Rocks one wing of a toy bird; the same piece serves both sides.

- Datum: the pivot; z out to the wing, x along the bird's body, y across both.
- Pivot: two open cradle cheeks, 1.5 mm thick, centred at y = ±3.5, with slots for a 2 mm axle. The body closes them.
- Drive: a 1.7 mm pin along y at z = -13. It moves ±1.5 mm in x, with under 1 N.
- The opposite wing's lever works on the same pin, from the other side, and must pass this one.
- A frame plate from z = -5.35 to -3.85 has a window of 7.2 mm (x) by 4.8 mm (y). It should stop the lever when a child pushes the wing.
- Wing: a lug of 4.25 by 2.45 mm, cemented in from outside, its tip at z = -1.
- The body's opening is 9.6 by 6.4 mm, from z = 1.5 outward.
- 120,000 a year.

With under 1 N at the pin, shape decides more than strength in normal running; a push on the wing asks more, as shown below. ABS suits, because the wing can be cemented to it, and the lever is injection moulded.

The head is a 6.8 by 5 mm block that rises to z = 4.8 through the body's opening. Its socket takes the lug with 0.16 mm to spare and has a chamfered mouth. The floor lies 1 mm below the lug's tip, as a well for surplus cement; without it, cement would be forced back out of the mouth and could run down to the pivot. The 2 mm axles start outside the socket, at y = ±1.5, so they don't cross it.

Inward, a flat arm about 5 mm wide passes the window and meets its ends at about 11 degrees, beyond the 6.6 degrees of normal swing each way. It ends in two round prongs of 1.5 mm that straddle the pin with 0.2 mm of play. They stand 1.05 mm to one side, so a second lever, turned over, passes with 0.6 mm between them.

The axles are the weak spot once the window stops the lever. Each newton on the wing 50 mm from the pivot puts 50 / 5.35 = 9.3 N on the window's end, and as much on the two axles together. With ABS at 40 MPa and the load 0.94 mm out from the head, one axle yields at about 33 N. The arm stands 1.05 mm to one side, so the nearer axle takes (3.5 + 1.05) / 7 = 65% of the load and yields at a push of 33 / (0.65 × 9.3) = about 5.5 N there. The wing's lug is hardly stronger: with a section modulus of 2.45 × 4.25² / 6 = 7.4 mm³ it yields at 295 N mm, a push of about 6 N. The brief sets no force for a child's push, so push the wings of the first samples against their stops. If an axle or a lug gives, thicker axles alone won't do: mould both lever and wing in polycarbonate, which yields at about 60 MPa, and use a cement that suits it. Axles and lug then bear half as much again at the same size.

CAD program (build123d, mm):

```python
"""Wing lever. Its origin is on the pivot and z points out to the wing. Its fork lies to one side, so that two levers pass each other.
The socket opens at the body's skin, well clear of the axle, and has a well under the lug for surplus cement."""

import math
from build123d import *

DRAFT = 0.7
LEAST_DRAFT = 0.55
PLAY = 0.2  # on the diameter of a moulded pivot
GLUE = 0.14
LUG = (4.25, 2.45)
AXLE_D = 2
WING_Z = 13
WING_PIN_D = 1.7
PRONG_D = 1.5
PRONG_Y = 1.05
PRONG_ROOT = 11.3
LEVER_HEAD = 4.8


def tan(degrees):
    return math.tan(math.radians(degrees))


def boss(at, root, tip, d, draft=DRAFT):
    """A round post or core pin along z, d across at its tip and wider at its root."""
    plane, length = Plane((*at, root), x_dir=(0.6, 0.8, 0), z_dir=(0, 0, tip - root)), abs(tip - root)
    return Solid.make_cone(d / 2 + length * tan(draft), d / 2, length, plane) if draft else Solid.make_cylinder(d / 2, length, plane)


def pad(at, root, tip, size, draft=DRAFT):
    """A rib or pocket along z, of that size at its tip and wider at its root."""
    def ring(z, more):
        return Wire.make_polygon([(at[0] + i * (size[0] / 2 + more), at[1] + j * (size[1] / 2 + more), z) for i, j in ((-1, -1), (1, -1), (1, 1), (-1, 1))])
    return Solid.make_loft([ring(root, abs(tip - root) * tan(draft)), ring(tip, 0)], ruled=True)


def grown(size, more):
    return [side + more for side in size]


def peg(at, root, tip, d, size=0.3, draft=0):
    """A peg along z, d across at its root, with a chamfered tip."""
    shape = boss(at, root, tip, d - 2 * abs(tip - root) * tan(draft), draft)
    return shape.chamfer(size, None, [shape.edges().sort_by(Axis.Z)[-1 if tip > root else 0]])


prong_x = (WING_PIN_D + PLAY + PRONG_D) / 2
with BuildPart() as lever:
    add([pad((0, 0), 0, end, (6.8, 5)) for end in (-3.2, LEVER_HEAD)])
    add(pad((0, PRONG_Y), -3, -PRONG_ROOT, (2 * prong_x + PRONG_D + 0.1, PRONG_D + 0.1), LEAST_DRAFT))
    add([peg((side * prong_x, PRONG_Y), -PRONG_ROOT, -WING_Z - 2, PRONG_D, 0.4, LEAST_DRAFT) for side in (-1, 1)])
    add([pad((0, 0), LEVER_HEAD + 1, -2, grown(LUG, GLUE)), pad((0, 0), LEVER_HEAD + 0.5, LEVER_HEAD - 0.3, grown(LUG, GLUE), 45)], mode=Mode.SUBTRACT)
    add([Rot(90, 0, 0) * peg((0, 0), side * 1.5, side * 5, AXLE_D) for side in (-1, 1)])

result = lever.part
```
